When a vacuum interrupter breaks up to 12.5 kA, its arc throws metal vapour outward. If that settled on the ceramic tube round the contacts, the tube would no longer insulate. Your shield has to catch it.

Heights from the fixed contact's face, which looks down:

- Ceramic tube: bore 68, from -96 to +40, closed by metal caps.
- Rib inside the tube: its upper face slopes at 45 degrees, from diameter 68 at -14.5 to 59 at -19. The shield rests there, on a metallised face. It must touch neither contact nor cap, so that it floats electrically.
- Contacts: 44 in diameter; the lower one opens to -10.
- A bellows cover lies below, at -51 when closed.

The shield is lowered in from above, over the moving contact already in place. It works in high vacuum and carries no outside load. 12 per cabinet, 1,800 a year.

The shield surrounds the gap and overlaps it well at both ends: it reaches from +34 down to -36, which is 26 mm below the opened contact's face. Oxygen-free copper spreads the arc's heat quickly and gives off little gas. It is also soft enough to spin from 1 mm sheet, and is then cleaned for vacuum.

- **Upper part, 65 mm outside:** it leaves 1.5 mm to the ceramic's bore.
- **Shoulder:** a 45 degree cone leads down to a 57 mm neck. It matches the rib's slope, so the shield centres itself and has a full ring to braze. The neck passes the rib's 59 mm opening with 1 mm all round.
- **Lower edge:** it turns inward to a 47 mm mouth, which narrows the way out for vapour. The 44 mm contact still passes through at assembly, with 1.5 mm all round.
- **Ends:** 6 mm stay free below the upper cap's level and 15 mm above the bellows cover, so the shield touches only ceramic.

The part in CadQuery (millimetres):

```python
"""Vapour shield. Drawn as it is spun, bottom up, about its shoulder."""

from math import radians, tan
import cadquery as cq

CAN_T = 1
SHIELD_D = 65
SHIELD_NECK = 57
SHIELD_MOUTH = 47
SHIELD_SPAN = (-20, 50)
BEND_R = 2.5  # inside radius of the bends

(floor, rim), r, neck = SHIELD_SPAN, SHIELD_D / 2, SHIELD_NECK / 2


def blank(inset):
    """The solid within the shield's outer skin, drawn in by inset, open end flush at the rim."""
    drop = inset * tan(radians(45 / 2))
    return (
        cq.Workplane("XZ")
        .polyline([
            (0, -rim),
            (r - inset, -rim),
            (r - inset, -drop),
            (neck - inset, r - neck - drop),
            (neck - inset, -floor - inset),
            (0, -floor - inset),
        ])
        .close()
        .revolve(360, (0, 0, 0), (0, 1, 0))
        # foot of the neck
        .edges("%CIRCLE").edges(">>Z[2]").fillet(BEND_R + inset)
        # shoulder and top
        .edges("%CIRCLE").edges(">>Z[1] or >Z").fillet(BEND_R + CAN_T - inset)
    )


mouth = (
    cq.Workplane("XY", origin=(0, 0, -floor - 2 * CAN_T))
    .circle(SHIELD_MOUTH / 2)
    .extrude(3 * CAN_T)
)

result = blank(0).cut(blank(CAN_T)).cut(mouth)
```
